Needed: 800 a year of the side plates that hold two load rollers in a rocking bogie, two plates to a bogie, under a pallet truck's fork.

- Rollers: 85 mm diameter, axles 108 mm apart, with the pivot midway and on the same line.
- Axles: 20 mm, stationary, each with a 4 mm cross hole for a pin 35 mm long at the middle of the plate's thickness. They must come out for a roller change.
- Pivot: a lined bush, 23 mm outside and 10 long, is pressed in.
- Sideways, 12 mm lie free between the roller's end and the lever arm.
- A bogie carries 8 kN, shared by its two plates. It runs close to the floor, so nothing may reach below the rollers.

Each plate takes 4 kN at the pivot and 2 kN at each axle. The 12 mm gap sets the thickness: 10 mm fills the bush's length and leaves 1 mm free on each side.

The outline is laser-cut from S355 and follows the bending, 44 mm deep at the pivot and 36 at the axles. At the pivot, 2,000 × 54 = 108 N m acts on a section weakened by the 23 mm bore, which gives about 39 MPa. The shallow ends stay 24.5 mm above the floor, inside the rollers' outline.

The axle holes are 20 mm and the bush seat 23 mm, finished after cutting. A 4 mm hole runs through each end from edge to edge, at mid-thickness, and crosses the axle. A spring pin there stops the axle turning or sliding, and can be driven out again. At 36 mm, the end hides the 35 mm pin.

The model, in build123d:

```python
"""Bogie plate."""

import math
from build123d import *

SLAB = 10
PIN = 20
PIN_SEAT = 23
ROLLER_PITCH = 108
AXLE_PIN = (4, 35)
LOW = (Align.CENTER, Align.CENTER, Align.MIN)
SIDES = (-1, 1)  # both ways from the middle
CUT = Mode.SUBTRACT


def joined(runs, closed):
    edges = []
    for k, (start, middle, end) in enumerate(runs):
        if middle is not None:
            edges.append(Edge.make_three_point_arc(start, middle, end))
        following = runs[(k + 1) % len(runs)][0]
        if (closed or k < len(runs) - 1) and (following - end).length > 1e-6:
            edges.append(Edge.make_line(end, following))
    return Wire(edges)


def belt(*circles):
    """The face that a belt encloses, laid anticlockwise round circles (x, y, radius)."""
    ways = [math.atan2(b[1] - a[1], b[0] - a[0]) - math.acos((a[2] - b[2]) / math.dist(a[:2], b[:2])) for a, b in zip(circles, circles[1:] + circles[:1])]
    runs = []
    for k, (x, y, r) in enumerate(circles):
        turn = (ways[k] - ways[k - 1]) % math.tau
        start, middle, end = (Vector(x + r * math.cos(a), y + r * math.sin(a)) for a in (ways[k - 1], ways[k - 1] + turn / 2, ways[k]))
        runs.append((start, middle if r else None, end))
    return Face(joined(runs, True))


def side(y):
    """Sketch (x, z) at this y; the normal points along -Y."""
    return Plane.XZ.offset(-y)


def grid(w, h, at=(0, 0)):
    return [(at[0] + i * w / 2, at[1] + j * h / 2) for i in SIDES for j in (SIDES if h else (0,))]


def drill(d, spots, depth=60, on=Plane.XY, mode=CUT):
    """Holes (or, added, round bosses) from a plane, along its normal."""
    with Locations(*[on.location * Pos(*p) for p in spots]):
        Cylinder(d / 2, depth, align=LOW, mode=mode)


with BuildPart() as plate:
    extrude(belt((-ROLLER_PITCH / 2, 0, 18), (0, 0, 22), (ROLLER_PITCH / 2, 0, 18), (0, 0, 22)), SLAB)
    drill(PIN, grid(ROLLER_PITCH, 0))
    drill(PIN_SEAT, [(0, 0)])
    drill(AXLE_PIN[0], grid(ROLLER_PITCH, 0, (0, SLAB / 2)), on=side(30))

result = plate.part
```
